Tray for a mobile robot's electronics, under 2 kg in all; 200 a year. Datum: centre line, level with the tops of its supports; x forward, y left.

Supports: four M6 pillars at (−110, ±142) and (100, ±155).

Units, by middle and hole pattern:
- motor driver, 150 × 97: (−55, 76), 138 × 70, M4
- computer, 110 × 122: (64, −68), 80 × 110, M4
- power board, 134 × 96: (−65, −76), 124 × 86, and one more hole at (8, 29) from its middle
- control board, 100 × 80: (85, 100), 90 × 70
- charge board, 90 × 50: (−40, −158), 80 × 40

Boards take M3, undersides at 10. Cables rise through 25 mm grommets at (−120, 0), (−65, 0), (−10, 0) and (42, 25).

Frame uprights stand 142.5 behind and 161.5 ahead; the covers leave 220 each side. It slides in from the left ready fitted, and nobody can reach beneath it later.

The units' outlines settle the size. The power board reaches back to −132, the control board forward to 135, and the charge board out to −183. A sheet of 284 × 380 holds them all and passes between the uprights, though with only 0.5 mm at the rear one. A welded upright can stand 1 mm out, and round pillar holes would let the tray give way by only 0.3 of the 0.5 that it then needs. So these four holes are slots of 6.6 × 10, long way fore and aft: the tray can be screwed down up to 2 mm further forward, which leaves 1.5 beside such an upright.

I use 2 mm aluminium, light and left bare. The long way has to span about 300 mm between pillars, so the front and rear edges are turned down to a depth of 16. They stiffen that direction, and leave the top flat and the sides open for sliding in.

Nobody can hold a nut underneath, so every thread is pressed into the sheet beforehand: eight M4 clinch nuts in 5.4 mm holes, and thirteen M3 standoffs in 4.2 mm holes that set the boards at 10. The laser cuts these with the grommet holes and the four pillar slots, so the positions agree without a drilling jig.

The model, in OpenSCAD:

```openscad
// Electronics tray. The solid's origin is the brief's datum; the places listed below count x from the robot's origin, which lies TRAY_X behind it.

$fn = 96;
eps = 0.01;

CLEAR = 6.6;  // M6 clearance hole
CLINCH_HOLE = 5.4;  // self-clinching M4 nut
STANDOFF_HOLE = 4.2;  // self-clinching M3 standoff
TRAY_X = 10;
TRAY_L = 284;
TRAY_W = 380;
TRAY_T = 2;
TRAY_LIP = 16;
PILLARS = [for (p = [[-100, 142], [110, 155]], j = [-1, 1]) [p.x, j * p.y]];
PILLAR_SLOT = 10;  // fore and aft, so that the tray can be set clear of an upright that stands out
GROMMETS = [[-110, 0], [-55, 0], [0, 0], [52, 25]];
GROMMET_HOLE = 25;
DRIVER_AT = [-45, 76];
DRIVER_HOLES = [138, 70];
COMPUTER_AT = [74, -68];
COMPUTER_HOLES = [80, 110];
POWER_AT = [-55, -76];
POWER_SCREWS = concat([for (x = [-62, 62], y = [-43, 43]) [x, y]], [[8, 29]]);
CONTROL_AT = [95, 100];
CONTROL_SCREWS = [for (x = [-45, 45], y = [-35, 35]) [x, y]];
CHARGER_AT = [-30, -158];
CHARGE_SCREWS = [for (x = [-40, 40], y = [-20, 20]) [x, y]];

// The four corners of a hole pattern.
function grid(size, at = [0, 0]) =
    [for (i = [-1, 1], j = [-1, 1]) at + [i * size.x / 2, j * size.y / 2]];

function placed(at, screws) = [for (s = screws) at + s];

TRAY_NUTS = concat(grid(DRIVER_HOLES, DRIVER_AT), grid(COMPUTER_HOLES, COMPUTER_AT));
TRAY_STANDOFFS = concat(
    placed(POWER_AT, POWER_SCREWS),
    placed(CONTROL_AT, CONTROL_SCREWS),
    placed(CHARGER_AT, CHARGE_SCREWS)
);

// Rectangle centred on x, with its two upper corners rounded.
module arch(length, bottom, top, radius) {
    hull() {
        for (i = [-1, 1])
            translate([i * (length / 2 - radius), top - radius])
                circle(radius);
        translate([-length / 2, bottom])
            square([length, top - radius - bottom]);
    }
}

// Section of the bent sheet; radius is the inner one.
module folded(thickness, radius) {
    bottom = thickness - TRAY_LIP;
    difference() {
        arch(TRAY_L, bottom, thickness, radius + thickness);
        arch(TRAY_L - 2 * thickness, bottom - eps, 0, radius);
    }
}

module slot(length, width) {
    hull()
        for (i = [-1, 1])
            translate([i * (length - width) / 2, 0])
                circle(d = width);
}

module at_spots(spots) {
    for (p = spots)
        translate([p.x - TRAY_X, p.y])
            children();
}

difference() {
    rotate([90, 0, 0])
        linear_extrude(TRAY_W, center = true)
            folded(TRAY_T, TRAY_T);

    translate([0, 0, -eps])
        linear_extrude(TRAY_T + 2 * eps) {
            at_spots(PILLARS) slot(PILLAR_SLOT, CLEAR);
            at_spots(TRAY_NUTS) circle(d = CLINCH_HOLE);
            at_spots(TRAY_STANDOFFS) circle(d = STANDOFF_HOLE);
            at_spots(GROMMETS) circle(d = GROMMET_HOLE + 0.2);
        }
}
```
